Under a felling head two knives swing out of a flat housing and cut stems up to 200 mm. You design the housing's lower plate, which is also the floor of the box behind it that holds the knife cylinder. It slides over stumps and stones.

Take x to the rear from the line through the two knife pivots, and y from the middle. The pivots are 35 mm pins at y ±36, and each puts up to 50 kN into this plate. Withdrawn, the blades reach from x -84 back, and out to y ±280. A stem comes to rest against the housing at x -43.

Tubular spacers with M10 bolts stand at x -44, y ±294 and at x 60, y ±258. The cylinder's box is 108 mm wide outside and ends at x 538, where the cylinder pushes rearward with 100 kN. We make 150 heads a year.

Stones will scrape this plate and the pivots load its holes hard: 50 kN on 35 × 5.5 mm is 260 MPa. Wear steel of 450 HB stands both at 6 mm. In S355 the holes would have only 1.4 times in hand against yield, and a thicker plate would add weight over a large area.

The plate is laser-cut in one piece from the front lobes to the end of the cylinder's box. The 108 mm tail joins the pivots straight to the cylinder's end. Even if it carried the 100 kN alone, the stress would be 100,000 / (108 × 6) = 154 MPa. A 40 mm radius leads from the tail into the lobes.

The two lobes, 628 mm across, cover the withdrawn blades. Between them the front edge falls back to x -43, where the stem rests. The outer corners are rounded to slide past brush.

The pivot holes are bored from below, together with the upper plate's, after welding. Four plain 11 mm holes take the spacer bolts.

The part in FreeCAD (millimetres):

```python
"""Housing bottom. Here x = 0 lies 86 mm in front of the line through the knife pivots; +y is the far side, and z runs up from the underside."""

import FreeCAD as App
import Part
from FreeCAD import Vector
from math import atan2, cos, degrees, dist, radians, sin, tan

EDGE = 0.5
CLEAR = {5: 5.5, 6: 6.6, 8: 9, 10: 11, 12: 13.5}
KNIFE_ROOM = 96
HOUSING_T = 6
NECK_X = 358
BOX_END = 624
BOX_T = 6
BOX_HALF = KNIFE_ROOM / 2 + BOX_T
LOBE = [(264, 118, 30), (172, 272, 50), (122, 314, 50), (26, 314, 26), (-4, 235, 120), (-16, 130, 10), (26, 72, 80), (43, 28, 25)]
POSTS = [(42, 294), (146, 258)]
KNIFE_PIVOT = (86, 36)
KNIFE_PIN = 35


def polar(r, angle, about=(0, 0)):
    return about[0] + r * cos(radians(angle)), about[1] + r * sin(radians(angle))


def heading(a, b):
    return degrees(atan2(b[1] - a[1], b[0] - a[0]))


def both_sides(half):
    """A half outline on the far side, followed by its mirror image."""
    return [*half, *((p[0], -p[1], *p[2:]) for p in reversed(half))]


def closed(spans):
    """A face from arcs (start, middle, end) or single points, joined by straight lines."""
    edges = []
    for span, after in zip(spans, spans[1:] + spans[:1]):
        if len(span) == 3:
            edges.append(Part.Arc(*[Vector(x, y, 0) for x, y in span]).toShape())
        if dist(span[-1], after[0]) > 1e-6:
            edges.append(Part.LineSegment(Vector(*span[-1], 0), Vector(*after[0], 0)).toShape())
    return Part.Face(Part.Wire(edges))


def outline(corners):
    """A polygon of corners (x, y), or (x, y, radius) where one is rounded."""
    spans = []
    for before, corner, after in zip(corners[-1:] + corners, corners, corners[1:] + corners[:1]):
        if len(corner) == 2:
            spans.append([corner])
            continue
        back, r = heading(corner, before), corner[2]
        half = ((heading(corner, after) - back + 180) % 360 - 180) / 2
        leg, rise = r / abs(tan(radians(half))), r / abs(sin(radians(half))) - r
        spans.append([polar(leg, back, corner), polar(rise, back + half, corner), polar(leg, back + 2 * half, corner)])
    return closed(spans)


def fit_hole(d, t):
    """An H7 hole through a plate t thick, with a lead-in on top."""
    bore = Part.makeCylinder(d / 2, t - EDGE)
    lead_in = Part.makeCone(d / 2, d / 2 + EDGE, EDGE, Vector(0, 0, t - EDGE))
    return bore.fuse(lead_in)


FLIP = App.Rotation(Vector(1, 0, 0), 180)
rear = [(BOX_END, BOX_HALF), (NECK_X + 10, BOX_HALF, 40)]

part = outline(both_sides([*rear, *LOBE])).extrude(Vector(0, 0, HOUSING_T))
for x, y in both_sides([KNIFE_PIVOT]):
    place = App.Placement(Vector(x, y, HOUSING_T), FLIP)
    part = part.cut(fit_hole(KNIFE_PIN, HOUSING_T).transformed(place.toMatrix()))
for x, y in both_sides(POSTS):
    part = part.cut(Part.makeCylinder(CLEAR[10] / 2, HOUSING_T, Vector(x, y, 0)))

result = part
Part.show(result)
```
